We need the nut that clamps a dicing blade on its spindle. The spindle runs at 40,000 rpm in a spray of water and silicon dust, and passes up to 0.45 N m to the blade by friction.

All distances run forward from the front face of the blade's aluminium hub. This face is flat from the 19.05 mm bore out to 30 mm diameter, and slopes away beyond. The flange behind the blade carries an M18 × 1 male thread, from 1.3 to 6.3 mm. At 6.3 mm an M8 nut, 13 mm across flats, bears on the flange's end. It stays in place when the blade is changed.

A guard with a 62 mm bore arches over the axis and ends 8 mm below it. Its front face is at 7.3 mm, and a removable plate closes it there. The operator changes blades from the front, with that plate off and the shaft held by a key. Yearly need: 80.

At 40,000 rpm the nut has to be light, round and balanced, and it must come off from the front, since the guard covers it above and at both sides.

It is a plain ring of 303 stainless, turned and tapped M18 × 1 on the bar. The 30 mm outside covers the hub's whole flat face. At 6 mm thick it ends 0.3 mm short of the flange's end, so it cannot touch the M8 nut, and it clears the guard's plate by 1.3 mm.

Two 2.5 mm holes, 3 mm deep and 24 mm apart, take a pin wrench. They lie opposite each other, so their missing mass cancels. The nut is then balanced.

Clamping is easy: with friction of 0.15 at a mean radius of 12.3 mm, 0.45 / (0.15 × 0.0123) = 244 N carries the torque.

The outside runs at 63 m/s, which gives a hoop stress of about 7,900 × 63² = 31 MPa. Even three times that beside a hole is far below yield.

The model, in build123d:

```python
"""Blade nut."""

import itertools
from build123d import *

Z = Vector(0, 0, 1)
ORIGIN = (0, 0, 0)


def pm(half, middle=0):
    """The two values that lie half to each side of middle."""
    return (middle - half, middle + half)


def grid(xs, ys, zs):
    """All points with these coordinates; each is one number or several."""
    return list(itertools.product(*(v if isinstance(v, tuple) else (v,) for v in (xs, ys, zs))))


def aim(at, way, across=None):
    """The place at a point whose z runs along way, and whose x along across."""
    return Plane(origin=at, z_dir=way, x_dir=across).location


FLANGE_THREAD = 18
ADD = Mode.ADD
CUT = Mode.SUBTRACT
ON_BASE = (Align.CENTER, Align.CENTER, Align.MIN)


def rods(d, starts, way, length, mode=ADD):
    """A cylinder from one point, or from each of a list."""
    with Locations(*[aim(start, way) for start in (starts if isinstance(starts, list) else [starts])]):
        Cylinder(d / 2, length, align=ON_BASE, mode=mode)


def bores(d, starts, way, depth):
    rods(d, starts, way, depth, CUT)


def make_ring(bore, outside, length):
    """A plain ring: a bearing's race, a spacer, a washer."""
    with BuildPart() as ring:
        rods(outside, ORIGIN, Z, length)
        bores(bore, ORIGIN, Z, length)
    return ring.part


with BuildPart() as nut:
    add(make_ring(FLANGE_THREAD, 30, 6))
    bores(2.5, grid(pm(12), 0, 6), -Z, 3)  # for the two-pin wrench

result = nut.part
```
